At the end of a welding robot's wrist, a hollow shaft turns the torch while an 18 mm cable and a 3 mm lead pass through a bush that needs a 34 mm bore. Heights start at the shaft's lower face, where the tool flange is fixed by four M3 screws on a 44 mm circle and a 4 mm dowel at radius 21, 22.5° anticlockwise from a screw as seen from above. A crossed roller bearing, 50 x 61 x 5, sits from 6 to 11 mm; the flange's collar, bored 50 mm, centres on the shaft below it and clamps its inner ring. The driving gear has 17 teeth of module 0.6 and 20° pressure angle, spans 14 to 23.5 mm and stands 32.7 mm off the axis. A seal for a 40 mm shaft sits at 30 to 34 mm, and the cable bush enters at 50 mm. The housing's bore is 58 mm round the gears. Torque peaks at 12 N m; 1,000 are made a year.

Gear, journal and cable way have to share one axis, so I cut the teeth on the shaft itself. A pressed-on ring gear would add run-out and a joint.

The centre distance gives 92 teeth of module 0.6, with a tip diameter of 56.4 mm that clears the housing by 0.8 mm all round. The face is 8 mm wide and stays inside the driving gear's length. Between teeth and bearing is a 53 mm shoulder; the root circle is 53.7 mm, so the hob runs out over it.

The lower journal is 50 mm and the upper tube 40 mm for the seal, round a straight 34 mm bore. The journal's 8 mm wall takes the M3 threads and the dowel, with 1.5 mm left outside the threads.

I use heat-treated 42CrMo4 bar, turned and hobbed. The teeth are induction hardened, because they bear 12 / 0.0276 = 435 N at the peak, and the journal is ground for the bearing.

CAD program (CadQuery, mm):

```python
"""Spindle. The hollow shaft of the twist axis, with its gear. Its lower face is at z = -134, so a height above that face is z + 134."""

from math import acos, cos, degrees, pi, radians, sin, tan
import cadquery as cq

LEAD_IN = 0.5
PITCH = {3: 0.5, 4: 0.7, 5: 0.8, 6: 1, 8: 1.25, 10: 1.5, 12: 1.75}
DOWEL = 4
DOWEL_L = {4: 12, 6: 16, 8: 20}
BEARING_BORE, BEARING_WIDTH = 50, 5
BEARING_Z = -128
MODULE = 0.6
GEAR_TEETH = 92
BACKLASH = 0.03
GEAR_Z = (-119, -111)
PRESSURE = radians(20)
SPINDLE_BORE, SPINDLE_TUBE, SPINDLE_TOP, SPINDLE_END, SPINDLE_SHOULDER = 34, 40, -84, -134, 53
FLANGE_CIRCLE = 44
DOWEL_R = 21
DOWEL_ANGLE = 22.5


def polar(r, angle):
    return r * cos(radians(angle)), r * sin(radians(angle))


def turned(*profile, z=0):
    """The solid of revolution of points (r, z) about the z axis."""
    return cq.Workplane("XZ", origin=(0, 0, z)).polyline(profile).close().revolve(360, (0, 0, 0), (0, 1, 0))


def tapped(d, depth):
    """A blind thread, up from the lower face; the core hole goes three pitches deeper and ends in the drill's point."""
    r, end = (d - PITCH[d]) / 2, depth + 3 * PITCH[d]
    return turned((0, 0), (0, end + r * tan(radians(20))), (r, end), (r, depth), (d / 2, depth), (d / 2, 0), z=SPINDLE_END)


def pilot_drill(d):
    return d - (0.2 if d < 13 else 0.5)


def reamed(point, d=DOWEL):
    """A blind hole for half a dowel; the drill goes 1 deeper than the reamer."""
    depth = DOWEL_L[d] / 2 + LEAD_IN
    face = cq.Workplane("XY", origin=(*point, SPINDLE_END))
    return face.circle(d / 2).extrude(depth).union(face.circle(pilot_drill(d) / 2).extrude(depth + 1))


def tooth_gap(teeth, z0, z1, module=MODULE):
    """The gap between two involute teeth of 20 degrees, on the x axis."""
    pitch = module * teeth / 2
    base, root, tip = pitch * cos(PRESSURE), pitch - 1.25 * module, pitch + 1.2 * module

    def flank(r, side=1):
        roll = acos(base / r)
        angle = (pi * module / 2 + BACKLASH) / (2 * pitch) + tan(roll) - roll - tan(PRESSURE) + PRESSURE
        return polar(r, side * degrees(angle))

    return (
        cq.Workplane("XY", origin=(0, 0, z0))
        .moveTo(*flank(root))
        .threePointArc(flank(pitch), flank(tip))
        .lineTo(*flank(tip, -1))
        .threePointArc(flank(pitch, -1), flank(root, -1))
        .close()
        .extrude(z1 - z0)
    )


def around(tool, r, count):
    """Copies of a tool, evenly spaced about the z axis."""
    shape = tool.val()
    return cq.Workplane("XY").polarArray(r, 0, 360, count).eachpoint(lambda loc: shape.moved(loc), True)


def spindle_profile():
    bore, tube = SPINDLE_BORE / 2, SPINDLE_TUBE / 2
    tip, journal, shoulder = MODULE * (GEAR_TEETH + 2) / 2, BEARING_BORE / 2, BEARING_Z + BEARING_WIDTH
    return [
        (bore, SPINDLE_END + LEAD_IN),
        (bore + LEAD_IN, SPINDLE_END),
        (journal - LEAD_IN, SPINDLE_END),
        (journal, SPINDLE_END + LEAD_IN),
        (journal, shoulder),
        (SPINDLE_SHOULDER / 2, shoulder),
        (SPINDLE_SHOULDER / 2, GEAR_Z[0]),
        (tip, GEAR_Z[0]),
        (tip, GEAR_Z[1]),
        (tube, GEAR_Z[1]),
        (tube, SPINDLE_TOP - 1),
        (tube - 1, SPINDLE_TOP),
        (bore + 1, SPINDLE_TOP),
        (bore, SPINDLE_TOP - 1),
    ]


result = (
    turned(*spindle_profile())
    .cut(around(tooth_gap(GEAR_TEETH, *GEAR_Z), 0, GEAR_TEETH))
    .cut(around(tapped(3, 7), FLANGE_CIRCLE / 2, 4))
    .cut(reamed(polar(DOWEL_R, DOWEL_ANGLE)))
)
```
